In our drone's motor the shaft is pushed through two 6901 bearings that already sit in the housing. The pushing force must not go through the balls. Design the piece between the bearings that prevents this.

The bearings are 12 x 24 x 6 mm; their inner rings are 15.8 mm across at the outside. Their outer rings rest on both ends of a land in the housing, 13.5 mm long, with a 21.5 mm bore. The shaft is 12.005 mm. The piece goes in before the second bearing, with no shaft there yet to hold it in line, and it later turns with the shaft at up to 4800 rpm. It must touch neither the outer rings nor the seals.

Eight motors per craft: 480 a year.

The force has to pass from one inner ring to the other, so the piece is a sleeve between them, as long as the housing's land: 13.5 mm. If it were longer or shorter, it would load the balls sideways. Both ends are therefore ground to match the land after turning.

The sleeve takes the force no further than the far inner ring. While the shaft is pushed in, that ring must stand on an open tube, 12.2 mm inside and 15 mm outside like the sleeve; without it the force would leave through the far bearing's balls.

The outside is 15 mm, inside the inner rings' 15.8 mm, so it can't reach the seals. The 12.2 mm bore clears the shaft, with a 0.4 mm chamfer at one end to lead it in.

Nothing else centres the sleeve before the shaft arrives. A collar of 21.2 mm, 3 mm wide, does that in the land's 21.5 mm bore. In use the shaft holds the sleeve, and the collar turns free.

7075-T6 is light, turns cleanly from bar, and is hard enough for a piece that is only squeezed.

The part in build123d (millimetres):

```python
"""Bearing spacer."""

from build123d import *

LEAD_IN = 0.4
BOSS_TOP = 29
BEARING_W = 6
BEARING_Z = (3.5, BOSS_TOP - BEARING_W)
SPACER_BORE, SPACER_D, SPACER_COLLAR = 12.2, 15, (21.2, 2, 5)  # backs the inner rings while the shaft is pressed in; its collar centres it: diameter, from, to
LOW = (Align.CENTER, Align.CENTER, Align.MIN)
Z = Vector(0, 0, 1)


def rod(at, along, d, length, mode=Mode.ADD):
    with Locations(Plane(at, z_dir=along)):
        Cylinder(d / 2, length, align=LOW, mode=mode)


def hole(at, along, d, depth, lead_in=0):
    rod(at, along, d, depth, Mode.SUBTRACT)
    if lead_in:
        with Locations(Plane(at, z_dir=along)):
            Cone(d / 2 + lead_in, d / 2, lead_in, align=LOW, mode=Mode.SUBTRACT)


SPACER_L = BEARING_Z[1] - BEARING_Z[0] - BEARING_W

collar, low, high = SPACER_COLLAR
with BuildPart() as spacer:
    rod((0, 0, 0), Z, SPACER_D, SPACER_L)
    rod(Z * low, Z, collar, high - low)
    hole(Z * SPACER_L, -Z, SPACER_BORE, SPACER_L, LEAD_IN)

result = spacer.part
```
